Two pillars in a gauge movement need a bridge across their tops that holds the upper ends of two shafts. Measured in mm from the pointer axis, the pillars are at (16.11, -1.30) and (1.30, -16.11). Each is 6 mm thick and ends in a 3.96 mm spigot, 1.3 mm high. An M2.5 screw with a 5 mm head goes down into each.

At (0, 0) the bridge takes a brass bush with a 4.52 mm seat, pressed in from below. At (15.27, -15.27) a steel pivot, 1.96 mm in diameter and 1.3 mm long, runs directly in it, with up to 12 N sideways.

Two screws with 5.6 mm heads at (-5, -21.5) and (-5, 9.5) are driven from above with the bridge already in place. A 6 mm post also passes at (0, 21). 10,000 a year, in a vibrating engine room.

The bridge must be clamped, not just located, and that sets its thickness. At 1.5 mm it stands 0.2 mm above the 1.3 mm spigots, so the screw heads press on the plate. A plate thinner than 1.3 mm would stay loose.

It is stamped from C260 brass, and the steel pivot runs directly in it. The holes are reamed after punching: 4.0 mm for the spigots, 4.5 mm for the bush, which makes a 0.02 mm press fit, and 2.0 mm for the pivot.

The outline is a four-sided shape drawn closely round the four holes, with at least 2.1 mm of metal beside each. It stops at y = 5, 1.7 mm short of the upper screw's head. At the lower left the 4 mm corner radius clears the other head by about 0.5 mm, so both screws can be driven from above.

CAD program (build123d, mm):

```python
"""Upper plate."""

from math import asin, cos, degrees, radians, sin
from build123d import *

def polar(r, angle):
    return Vector(r * cos(radians(angle)), r * sin(radians(angle)))


LOW, HIGH, SWEEP = -1, 24, 270
PER_UNIT = SWEEP / (HIGH - LOW)
MODULE = 0.3
PINION_TEETH, WHEEL_TEETH, SECTOR_TEETH = 12, 132, 16
RATIO = WHEEL_TEETH / PINION_TEETH
ARBOR_ANGLE, FAN = -45, 180 * SECTOR_TEETH / WHEEL_TEETH
ARBOR = polar(MODULE * (PINION_TEETH + WHEEL_TEETH) / 2, ARBOR_ANGLE)
OVERRUN = 2  # kgf/cm2 of free travel beyond each end of the scale
SWING = (SWEEP / 2 + OVERRUN * PER_UNIT) / RATIO  # each way from mid scale to the stops
PLATE_T, PLATE_R = 1.5, 4
UPPER_OUTLINE = [(-3.5, -20.5), (18, -20.5), (21, 5), (-5, 5)]
PILLAR_D = 6
PILLAR_REACH = 14
STOP_ANGLE = FAN + SWING + degrees(asin(PILLAR_D / 2 / PILLAR_REACH))
PILLARS = [ARBOR + polar(PILLAR_REACH, ARBOR_ANGLE + 180 + side * STOP_ANGLE) for side in (-1, 1)]  # they stop the sector
TENON_D = 4
PIVOT_D = 2
DAMPER_SEAT_D = 4.5
outline = UPPER_OUTLINE
holes = [(DAMPER_SEAT_D, [(0, 0)]), (PIVOT_D, [ARBOR]), (TENON_D, PILLARS)]

with BuildPart() as part:
    with BuildSketch() as sketch:
        Polygon(*outline, align=None)
        fillet(sketch.vertices(), PLATE_R)
        for d, places in holes:
            with Locations(*places):
                Circle(d / 2, mode=Mode.SUBTRACT)
    extrude(amount=PLATE_T)

result = part.part
```
